- Job: the only switch of a battery toy, in the top of its left foot. Pulled up is on, pushed down is off. It must stay where it is put and not come out.
- Datum: centre of a round seat 7.4 mm wide; depths below it.
- Cell: lies lengthwise, axis 3.4 mm to one side and 10.0 mm deep. Its pole, 5.1 mm across, faces the toe, 1.55 mm heelward of the datum.
- A spring leaf 4.8 mm wide presses toward the pole with about 0.4 N. Held off, its face is 0.6 mm heelward of the datum.
- Foot: a rib face 1.0 mm toeward, between 6.7 and 8.9 mm deep. On the side away from the cell, a wall 2.7 mm from the datum ends 8.9 mm deep.
- Worked by a child's finger; 60,000 a year.

An insulating blade between leaf and pole makes a switch without more metal. The gap is 0.95 mm, so the blade is 0.9 mm thick. Pushed down, it reaches 10.5 mm deep and holds the leaf off. A lift of 3.5 mm brings its tip to 7.0 mm, above the pole's upper edge at 7.45 mm. The tip is bevelled to part leaf and pole.

Acetal insulates, slides and springs, so blade, guide stem, detent and cap are one moulding. The stem, 1.2 by 1.8 mm, keeps the button straight.

The detent is a prong 1.5 mm wide and 1.2 mm thick with a 0.6 mm bump. The bump rests below the foot's rib when off and above it when on. Passing it bends about 9.5 mm of prong, a strain of 1.5 × 1.2 × 0.6/9.5² = 1.2%, which acetal stands repeatedly.

A barb on the prong's flank, 0.65 mm proud, catches under the side wall just past full lift. The cap is 7 mm across.

CAD program (FreeCAD, mm):

```python
"""Switch button. Pushed down, its blade stands between the leaf and the cell's plus pole. The prong's bump holds it up or down, and the barb on its flank keeps it in. The datum, the centre of the round seat, lies at (-3.4, -26.7, 8.9); z points up, -y to the toe and +x to the cell's axis."""

import math
import FreeCAD as App
import Part
from FreeCAD import Vector


def sin(a): return math.sin(math.radians(a))


def cos(a): return math.cos(math.radians(a))


def polar(r, a, about=(0, 0)): return about[0] + r * cos(a), about[1] + r * sin(a)


CELL_LENGTH = 50.3
BUTTON, BUTTON_D, BUTTON_SEAT, BUTTON_LIFT = (-3.4, -26.7), 7.0, 8.9, 3.5  # (x, y)
BLADE, BLADE_TIP_Z, BLADE_X, STEM_X, PRONG_X = 0.9, -1.6, (-2.7, -0.8), (-3.9, -2.7), (-6.0, -4.5)
PRONG, KEEPER_Z, BUMP, PRONG_BARB = 1.2, (0.0, 2.2), 0.6, 0.65  # the prong's bump clicks over the keeper at both ends of the lift
STRIP = 0.15
STRIP_R = 0.6
CLIP_GRIP = 0.16
CLIP_WALL = 1.55
CLIP = [(2.6, -30), (2.4, 90), (CLIP_WALL - 2 * STRIP_R - CLIP_GRIP, 90)]
CONTACT = CLIP + [(0.4, -21), (7.2, 37), (2.0, 0)]
SWITCH_LEAF = CLIP + [(0.4, -13.4), (7.2, 46), (2.4, 0)]


def prism(points, way):
    """A closed polygon of 3D points, extruded along way."""
    return Part.Face(Part.makePolygon(points + points[:1])).extrude(way)


def side_prism(xs, outline):
    """An outline of (y, z) points that fills the span xs."""
    return prism([Vector(xs[0], y, z) for y, z in outline], Vector(xs[1] - xs[0], 0, 0))


def strip_course(course):
    """The middle line of a contact, from the tip of its tag: the start and end of each flat and bend, with their directions. The clip's wall stands left of u = 0."""
    at, way, line = (0, 0), -90 - course[0][1], []
    for flat, bend in course:
        line.append((at, way, polar(flat, way, at), way))
        at = line[-1][2]
        if bend:
            turn = math.copysign(90, bend)
            middle = polar(STRIP_R + STRIP / 2, way + turn, at)
            line.append((at, way, polar(STRIP_R + STRIP / 2, way + bend - turn, middle), way + bend))
            at, way = line[-1][2], way + bend
    u, v = line[2][2]
    placed = lambda p: (p[0] - u + CLIP_GRIP / 2 - CLIP_WALL - STRIP / 2, p[1] - v + STRIP + STRIP_R)
    return [(placed(a), a_way, placed(b), b_way) for a, a_way, b, b_way in line]


def crest(course):
    """How far a contact stands off its wall."""
    start, way = strip_course(course)[-2][:2]
    return polar(STRIP_R + STRIP / 2, way + 90, start)[0] + STRIP_R + STRIP


CONTACT_Y = CELL_LENGTH / 2 + crest(CONTACT)  # the face of the wall that a contact is clipped on
BLADE_Y = crest(SWITCH_LEAF) - CONTACT_Y  # the face that bears on the leaf
STEM_Y = (0.3 - CONTACT_Y, 2.1 - CONTACT_Y)

y0, bump, barb = STEM_Y[0], (sum(KEEPER_Z) - BUTTON_LIFT) / 2, KEEPER_Z[0] - BUTTON_LIFT - 0.07
blade = [(y0, BUTTON_SEAT), (y0, 3), (BLADE_Y, 3), (BLADE_Y, BLADE_TIP_Z + 0.9), (BLADE_Y + 0.3, BLADE_TIP_Z), (BLADE_Y + 0.5, BLADE_TIP_Z),
         (BLADE_Y + BLADE, BLADE_TIP_Z + 1.2), (BLADE_Y + BLADE, BUTTON_SEAT)]
prong = [(y0, BUTTON_SEAT), (y0, KEEPER_Z[0]), (y0 - BUMP, bump + 0.2), (y0 - BUMP, bump - 0.2), (y0, 2 * bump - KEEPER_Z[0]), (y0, barb - 1.6),
         (y0 + PRONG, barb - 1.6), (y0 + PRONG, BUTTON_SEAT)]

button = Part.makeCylinder(BUTTON_D / 2, 1.5, Vector(*BUTTON, BUTTON_SEAT))
button = button.makeChamfer(0.4, [e for e in button.Edges if isinstance(e.Curve, Part.Circle)])

stem_z = KEEPER_Z[0] - BUTTON_LIFT
stem = Part.makeBox(STEM_X[1] - STEM_X[0], STEM_Y[1] - STEM_Y[0], BUTTON_SEAT - stem_z, Vector(STEM_X[0], STEM_Y[0], stem_z))

barb_outline = [(0, 0), (-PRONG_BARB, 0), (-PRONG_BARB, -0.3), (0, -1.6)]
prong_barb = prism([Vector(PRONG_X[0] + x, y0, barb + z) for x, z in barb_outline], Vector(0, PRONG, 0))

result = button.multiFuse([side_prism(BLADE_X, blade), stem, side_prism(PRONG_X, prong), prong_barb]).removeSplitter()
Part.show(result)
```
